This part closes the top of a drone's hub and carries the battery. Six arms meet it from below, every 60 degrees starting at 0. Measured from the hub's centre, each arm offers four M2.5 threads: two at R 86, 8.2 mm either side of the arm's axis, and two at R 106, 11.3 mm either side. At R 112.5 the arm steps up by 1.5 mm, so stay inside that.

The battery lies along the 0 to 180 degree line and is held by one or two 20 mm straps that loop across it. Count on 20 N of equipment in all, and on 260 N pushing inward from an arm in a hard landing. Live solder joints sit 37 mm below, so the body of the part must not conduct. Builders want to see and reach the electronics underneath. Keep it light and cheap, without special tooling if you can; the run is 20,000 a year.

Live joints underneath rule out bare aluminium and carbon. I choose 1.6 mm FR4, which insulates and is stiff in its plane. It is drilled and routed, so it needs no die.

Six lobes end at R 112, 0.5 mm short of the arms' steps, and the steps guide the plate into place. The 24 screw holes are 2.9 mm. Four screws share an arm's 260 N, or 65 / (2.5 x 1.6) = 16 MPa of bearing.

Eight strap slots, 7 mm wide and 24.5 or 25.5 mm long, pass a 20 mm strap. They lie in two rows on each side of the battery, so one or two straps fit at either of two spacings.

Six windows between the lobes give access and save about 12 g. They leave a 14 mm rim and spokes at least 18 mm wide, which carry the arms' push into the hub. Each lobe also has a hole, 8 mm on four and 4 mm on two, and there is a 3 mm hole at the centre.

The part in FreeCAD (millimetres):

```python
"""Upper plate."""

import math
import FreeCAD as App
import Part
from FreeCAD import Vector

ARMS = 6
ARM_PITCH = 360 / ARMS
ARM_ANGLES = [k * ARM_PITCH for k in range(ARMS)]
INNER_ROW, OUTER_ROW = (86, 8.2), (106, 11.3)
PLATE_T = 1.6  # stock laminate
TIP_RADIUS, TIP_HALF, TIP_R, LOBE_FLARE = 112, 15.5, 1, 6
WAIST_RADIUS, WAIST_R = 78.5, 22
SCREW_HOLE = 2.9  # ISO 273 medium for M2.5
WINDOW_OUT, WINDOW_OUT_HALF, WINDOW_TIP_R = 64.5, 29.5, 3.5
WINDOW_IN, WINDOW_IN_HALF, WINDOW_R = 47.5, 11, 12
STRAP_SLOTS = ((21, 19.5, 25.5), (17.5, 35.5, 24.5))  # (x, y, length), for a 20 mm battery strap
STRAP_SLOT_WIDTH, STRAP_SLOT_R = 7, 2
LOBE_HOLE_RADIUS, LOBE_HOLE, SMALL_LOBE_HOLE, CENTRE_HOLE = 98.5, 8, 4, 3
Z_AXIS = Vector(0, 0, 1)


def slope(degrees):
    return math.tan(math.radians(degrees))


def polar(radius, degrees):
    return radius * math.cos(math.radians(degrees)), radius * math.sin(math.radians(degrees))


INNER_SCREWS, OUTER_SCREWS = ([(x, y), (x, -y)] for x, y in (INNER_ROW, OUTER_ROW))


def round_the_hub(points):
    """Points given for the arm on +x, repeated at all six arms."""
    return [App.Rotation(Z_AXIS, angle).multVec(Vector(x, y, 0)) for angle in ARM_ANGLES for x, y in points]


def prism(points):
    """A plate-thick solid on a closed polygon."""
    return Part.Face(Part.makePolygon(points + points[:1])).extrude(Vector(0, 0, PLATE_T))


def upright_edges(shape):
    """The edges that run through the thickness."""
    return [e for e in shape.Edges if abs(e.CenterOfMass.z - PLATE_T / 2) < 0.01]


def plate_outline():
    """Six square-ended lobes, joined by a straight waist with round blends."""
    along, across = polar(1, ARM_PITCH / 2)
    run = (TIP_RADIUS * along + TIP_HALF * across - WAIST_RADIUS) / (along - slope(LOBE_FLARE) * across)
    root_x, root_y = TIP_RADIUS - run, TIP_HALF + run * slope(LOBE_FLARE)
    lobe = [(root_x, -root_y), (TIP_RADIUS, -TIP_HALF), (TIP_RADIUS, TIP_HALF), (root_x, root_y)]
    outline = prism(round_the_hub(lobe))
    for radius, at_tip in ((WAIST_R, False), (TIP_R, True)):
        corners = [e for e in upright_edges(outline)
                   if (math.hypot(e.CenterOfMass.x, e.CenterOfMass.y) > TIP_RADIUS) == at_tip]
        outline = outline.makeFillet(radius, corners)
    return outline


def plate_window():
    """The window between two lobes, on +x."""
    window = prism([
        Vector(WINDOW_OUT, -WINDOW_OUT_HALF, 0),
        Vector(WINDOW_OUT, WINDOW_OUT_HALF, 0),
        Vector(WINDOW_IN, WINDOW_IN_HALF, 0),
        Vector(WINDOW_IN, -WINDOW_IN_HALF, 0),
    ])
    for radius, x in ((WINDOW_R, WINDOW_IN), (WINDOW_TIP_R, WINDOW_OUT)):
        corners = [e for e in upright_edges(window) if abs(e.CenterOfMass.x - x) < 0.01]
        window = window.makeFillet(radius, corners)
    return window


def strap_slot(x, y, length):
    """A round-cornered slot centred on (x, y)."""
    corner = Vector(x - length / 2, y - STRAP_SLOT_WIDTH / 2, 0)
    slot = Part.makeBox(length, STRAP_SLOT_WIDTH, PLATE_T, corner)
    return slot.makeFillet(STRAP_SLOT_R, upright_edges(slot))


def hole(diameter, x, y):
    return Part.makeCylinder(diameter / 2, PLATE_T + 2, Vector(x, y, -1))


window = plate_window()
cutters = [window.rotated(Vector(0, 0, 0), Z_AXIS, angle + ARM_PITCH / 2) for angle in ARM_ANGLES]
for x, y, length in STRAP_SLOTS:
    cutters += [strap_slot(i * x, j * y, length) for i in (-1, 1) for j in (-1, 1)]
cutters.append(hole(CENTRE_HOLE, 0, 0))
for angle in ARM_ANGLES:  # the two lobes in line with the strap slots have the small holes
    cutters.append(hole(SMALL_LOBE_HOLE if angle % 180 == 0 else LOBE_HOLE, *polar(LOBE_HOLE_RADIUS, angle)))
cutters += [hole(SCREW_HOLE, p.x, p.y) for p in round_the_hub(INNER_SCREWS + OUTER_SCREWS)]

result = plate_outline().cut(cutters)
Part.show(result)
```
